- Job: to part the inner rings of two 6212 bearings on a driven spindle, while a KM12 nut clamps rings and spacer against a shoulder.
- The spindle is 60 mm thick here and turns at up to 1,820 rpm.
- The bearings' outer rings rest against two housing shoulders that face away from each other, 126 mm apart. The inner rings must end up at the same distance.
- The inner rings' end faces reach from 60 to 76 mm in diameter. The housing's bore around the spacer is 100 mm.
- The balls must not carry the nut's clamping force.
- The bearings are sealed, and the machine stands in a dry hall.
- 120 are needed a year, two per machine.

Without a solid path between the inner rings, the nut would pull them together and load the balls against the housing's shoulders. A plain sleeve 126 mm long gives the force that path.

Its length is the size that matters. If it is shorter than the housing's land, the nut preloads the balls; if it is longer, the spindle gets end play. Both ends are therefore ground to the distance between the shoulders, which also makes them parallel, so the rings aren't tilted.

The bore of 60.2 mm slides over the spindle without disturbing the bearing seats. The outside is 70 mm, 3 mm inside the edge of the inner rings all round, so the sleeve can't rub on seals or outer rings. That leaves a wall of 4.9 mm.

It is turned from C45 tube, since most of a solid bar would end as chips.

The part in OpenSCAD (millimetres):

```openscad
// Spindle spacer.

$fn = 192;

bearing_width = 22;  // 6212
spindle_bearing_x = [760, 908];

d = 70;
bore = 60.2;
length = spindle_bearing_x[1] - spindle_bearing_x[0] - bearing_width;
edge = 0.5;


// A plain tube, ring, bush or disc from z = 0, with a chamfer at both ends of the outside.
module sleeve(d, bore, length, edge = 0.5) {
    rotate_extrude()
        polygon([
            [bore / 2, 0],
            [d / 2 - edge, 0],
            [d / 2, edge],
            [d / 2, length - edge],
            [d / 2 - edge, length],
            [bore / 2, length]
        ]);
}


sleeve(d, bore, length, edge);
```
